- Catches spilt water samples and buffer under two cup racks and a well holder, and leads them to a drain.
- Lies on a flat deck with four windows, 230 x 160 mm, under the racks. Datum: the deck's front left corner, x right, y back.
- Room: x 16 to 585, y -5 to 422. The racks' upper plates start 21 mm above the deck.
- Six PVC locating pins, 8 mm thick, pass up through the floor at (217, 393.5), (162, 19.5), (272, 19.5), (460, 393.5), (405, 19.5) and (515, 19.5). A 12 mm PVC drain passes at (80, 114). All must stay watertight when the pan is lifted out.
- On the floor stand two rack plates, 226 x 388 x 4 mm, centred at (217, 206.5) and (460, 206.5), and a holder of 58 x 249 mm centred at (70, 268.5). On each rack plate stand 24 cups, 44 mm wide at the foot, and six spacers, 10 mm thick.
- With these in place it must hold 1.5 L if the drain is blocked.
- Racks with full cups weigh some 2 kg each. 30 a year, with little money for tools.

A shallow one-piece tray of this size suits vacuum forming: one simple tool, no seams, and a cost that 30 a year can bear. A folded metal pan would need sealed corners.

The sheet is 2 mm PVC, so the PVC pins and drain can be solvent-cemented into it and seal there. Their holes are 8.2 and 12.2 mm, drilled after forming.

At the rim the pan measures 558 x 412 mm. It is 17 mm high, which keeps the rim 4 mm below the racks' upper plates. Inside it holds about 3.35 L. The rack plates and the holder take up 0.92 L of that, and the full cups and the spacers 0.83 L. This leaves 1.60 L, so the pan meets the 1.5 L. At 16 mm high it would hold only some 1.47 L, which is 0.03 L too little.

The walls lean 10 degrees so that the pan comes off its tool. The floor's edge is rounded, 4 mm outside and 2 mm inside, which helps the sheet to draw and the pan to wipe clean. The rack plates bridge the deck's windows, so the floor needs no ribs.

The part in build123d (millimetres):

```python
"""Drip pan. Its origin is the middle of its underside, at (304, 206) from the deck's front left corner.

The places below count from a point 115 left of that corner, 26 in front of it and 56 under the deck's top.
"""

import math
from build123d import *

CUT = Mode.SUBTRACT


def size(span):
    return span[1] - span[0]


def middle(span):
    return (span[0] + span[1]) / 2


def about(centre, pitch, count=2):
    """Evenly spaced places about a centre."""
    return [centre + pitch * (k - (count - 1) / 2) for k in range(count)]


BAR_Z = (20, 50)
BASE_T = 6
BASE_TOP = BAR_Z[1] + BASE_T
PAN_X, PAN_Y, PAN_T, PAN_H, PAN_DRAFT = (140, 698), (26, 438), 2, 17, 10  # at this height it holds 1.6 L around racks, cups and holder
PAN_DRAIN_AT = (195, 140)
RACK_X = (332, 575)
RACK_Y = 232.5
RACK_POSTS = (106, 187)
RACK_PIN_D = 8
RACK_KEY = [(0, RACK_POSTS[1]), *[(x, -RACK_POSTS[1]) for x in about(0, 110)]]  # one pin behind, two in front: a turned rack stays 11 high
DRAIN_SPIGOT = (12, 8)
PAN_SEAT = Pos(middle(PAN_X), middle(PAN_Y), BASE_TOP)
RACK_PINS = [Pos(r + x, RACK_Y + y, BASE_TOP) for r in RACK_X for x, y in RACK_KEY]
PAN_DRAIN_SEAT = Pos(*PAN_DRAIN_AT, BASE_TOP)


def local(at, places):
    return Locations(*[at.inverse() * p for p in places])


def pan_form(xs, ys, rim, inset, height):
    """The outside of a pan that has these spans at its rim, or with an inset of its wall its inside."""
    lean = math.tan(math.radians(PAN_DRAFT))
    shrink = 2 * ((rim - inset) * lean + inset / math.cos(math.radians(PAN_DRAFT)))
    with BuildPart() as form:
        with BuildSketch(Plane.XY.offset(inset)):
            RectangleRounded(size(xs) - shrink, size(ys) - shrink, 8 - inset)
        extrude(amount=height - inset, taper=-PAN_DRAFT)
        fillet(form.edges().group_by(Axis.Z)[0], 2 * PAN_T - inset)
    return form.part


def make_pan(at, xs, ys, rim, *holes):
    """holes: the places and the diameter of each kind of part that is cemented through the floor."""
    with BuildPart() as pan:
        add(pan_form(xs, ys, rim, 0, rim))
        add(pan_form(xs, ys, rim, PAN_T, rim + 1), mode=CUT)
        for places, d in holes:
            with local(at, places):
                Cylinder(d / 2 + 0.1, 2 * rim, mode=CUT)
    return pan.part


result = make_pan(PAN_SEAT, PAN_X, PAN_Y, PAN_H, (RACK_PINS, RACK_PIN_D), ([PAN_DRAIN_SEAT], DRAIN_SPIGOT[0]))
```
